The shin of a prosthetic leg needs a straight member between knee and foot. Heights count from its lower end.

- Knee clamp: 34.1 mm bore, slit, its mouth at 134 mm and its floor at 179 mm for this wearer. Other wearers need other lengths, cut to order.
- Foot coupling: a spigot 40 mm long is bonded inside the lower end. It will be turned to suit, but needs a bore of at least 29 mm.
- Strain gauges are bonded inside, about 55 mm up, and must read the bending clearly. Their cable and a plug are stowed inside too.
- Load at toe-off: 199 N m of bending with 1226 N along the axis.
- Worn all day in sweat; every gram is felt.

Annual need: 1,000.

Clamp and bore leave a wall of at most 2.5 mm. I take drawn 7075 tube, 34 mm outside with a 2 mm wall, which gives a 30 mm bore for spigot and cable.

Its section modulus is 1,520 mm³, so 199 N m make 131 MPa, and the weight adds 6 MPa. That is well within 7075-T6.

Steel of the same size would be almost three times as heavy: about 280 g against 100 g. It would also stretch only a third as much. In aluminium the gauges, on the inner wall, see about 0.16 % at toe-off, a clear signal.

The shape is a plain sleeve, 179 mm long, with no holes or steps to start a crack. Any length is made by sawing the same stock, so a taller or shorter wearer needs no new tooling.

Bare 7075 pits in sweat, and a pit starts a crack as surely as a hole does. So each tube is anodised all over, 15 µm thick, after sawing and before anything is bonded in. That adds under 0.02 mm to the diameter. The stock is drawn to 34 ± 0.05 mm: at its largest the coated tube is then 34.07 mm, and still enters the 34.1 mm clamp.

CAD program (FreeCAD, mm):

```python
"""Tube."""

import FreeCAD as App
import Part
from FreeCAD import Vector

PYRAMID_H = 10
FOOT_RIM = 15.5
FRAME = ((240, -21, 21, -21, 21, 2, 0, 2), (264, -21.5, 21.5, -21.5, 21.5, 2, 0, 2), (284, -24, 24, -23.5, 28, 2.3, 9, 2.5),
         (302, -26.5, 26.5, -27, 42, 2.7, 22, 3.2), (322, -27.5, 27.5, -28, 52, 3, 28, 3.4), (370, -29, 29, -30, 58, 3.4, 33, 3.4),
         (420, -31, 31, -33, 58, 3.6, 32, 3.6), (470, -32, 32, -36, 50, 3.8, 25, 3.8), (528, -32, 32, -37, 48, 3.8, 23, 3.8))
TUBE_D, TUBE_WALL, TUBE_IN = 34, 2, 45  # the 34 mm modular tube, drawn to 0.05 each way; once sawn, it is anodised all over, 0.015 thick
KEEL_Z = 78.5
ANKLE_Z = KEEL_Z + FOOT_RIM
TUBE_Z = (ANKLE_Z + PYRAMID_H + 2, FRAME[0][0] + TUBE_IN)

bore = TUBE_D - 2 * TUBE_WALL
outside = TUBE_D
height = TUBE_Z[1] - TUBE_Z[0]

result = Part.makeCylinder(outside / 2, height).cut(Part.makeCylinder(bore / 2, height + 2, Vector(0, 0, -1)))
Part.show(result)
```
